The roof closes the top of a crawler's track beam and has to shed the mud that falls from the chain. Lengths run from the beam's rear end, heights from the top of its walls.

- It is welded to the walls' top flanges, which lie 60 to 125 mm either side of the middle, and to an end plate at 0, which is 35 mm high at the middle.
- At 1,376 mm two separate flat plates take over, one on each arm of the beam's fork.
- An idler wheel turns between the arms, its axis at 1,521.5 mm and 106 mm down. It is 110 mm wide at radius 175.5, with a middle flange 40 mm wide at radius 190, and can move back 76 mm.
- The chain sags to a height of 41 mm at its rails, which run 24 to 58 mm either side of the middle; the bushings between them stay 18 mm higher. Its support stands on the roof at 663 mm, 80 mm either side.
- In every turn the idler bends the arms sideways.
- 400 a year.

Mud slides off a slope, so I fold one 5 mm sheet of S355 along a ridge, 16° down each way. With its feet 103 mm from the middle, the ridge stands 34 mm high, between the chain's rails. Under their inner edges the roof is 28 mm high and clears the sagging chain by 13 mm. At 20° it would still clear the rails, by 7 mm, but the ridge's underside would stand at 36 mm, above the end plate that it is welded to. The bend has an inner radius of 20 mm.

The blank is laser-cut with the idler's slot in it. The slot is 120 mm wide, 5 mm more than the wheel on each side, and starts at 1,293 mm. With the wheel fully back, its flange reaches to about 1,307 mm, which leaves 14 mm.

The closed end of the slot is the root of the fork, where the sideways bending gathers. Sharp corners would start cracks there, so they have a radius of 30 mm.

The model, in build123d:

```python
"""Roof."""

import math
from build123d import *

BEAM_START = 272
BEAM_TOP = 400
ROOF_T, ROOF_HALF, ROOF_SLOPE, ROOF_BEND, ROOF_END = 5, 103, 16, 20, 1648
ROOF_SLOT_X, ROOF_SLOT_HALF = 1565, 60
ROOF_SLOT_R = 30  # the slot's corners are the root of the fork, which the idler bends in every turn


def polar(r, angle, centre=(0, 0)):
    return centre[0] + r * math.cos(math.radians(angle)), centre[1] + r * math.sin(math.radians(angle))


ROOF_L, ROOF_RISE = ROOF_END - BEAM_START, ROOF_HALF * math.tan(math.radians(ROOF_SLOPE))


def roof_height(y):
    return BEAM_TOP + ROOF_RISE - abs(y) * math.tan(math.radians(ROOF_SLOPE)) + ROOF_T / math.cos(math.radians(ROOF_SLOPE))


eave, ridge = polar(ROOF_T, 90 - ROOF_SLOPE, (ROOF_HALF, 0)), roof_height(0) - BEAM_TOP
slot = polar(ROOF_T, 90 - ROOF_SLOPE, (ROOF_SLOT_HALF, (ROOF_HALF - ROOF_SLOT_HALF) * ROOF_RISE / ROOF_HALF))
root = polar(2 * ROOF_T, -90 - ROOF_SLOPE, slot)
with BuildPart() as roof:
    with BuildSketch(Plane.YZ) as section:
        Polygon((ROOF_HALF, 0), eave, (0, ridge), (-eave[0], eave[1]), (-ROOF_HALF, 0), (0, ROOF_RISE), align=None)
        fillet(section.vertices().sort_by(Axis.Y)[-1], ROOF_BEND + ROOF_T)
        fillet(section.vertices().sort_by_distance((0, ROOF_RISE, 0))[0], ROOF_BEND)
    extrude(amount=ROOF_L)
    with BuildSketch(Plane.YZ.offset(ROOF_SLOT_X - BEAM_START)):  # slot for the idler, cut square to the slopes
        Polygon(root, slot, (slot[0], ridge), (-slot[0], ridge), (-slot[0], slot[1]), (-root[0], root[1]), align=None)
    extrude(amount=ROOF_END - ROOF_SLOT_X, mode=Mode.SUBTRACT)
    slot_end = roof.faces().filter_by(Axis.X).sort_by(Axis.X)[1].edges().sort_by(Axis.Y)
    fillet([slot_end[0], slot_end[-1]], ROOF_SLOT_R)

result = roof.part
```
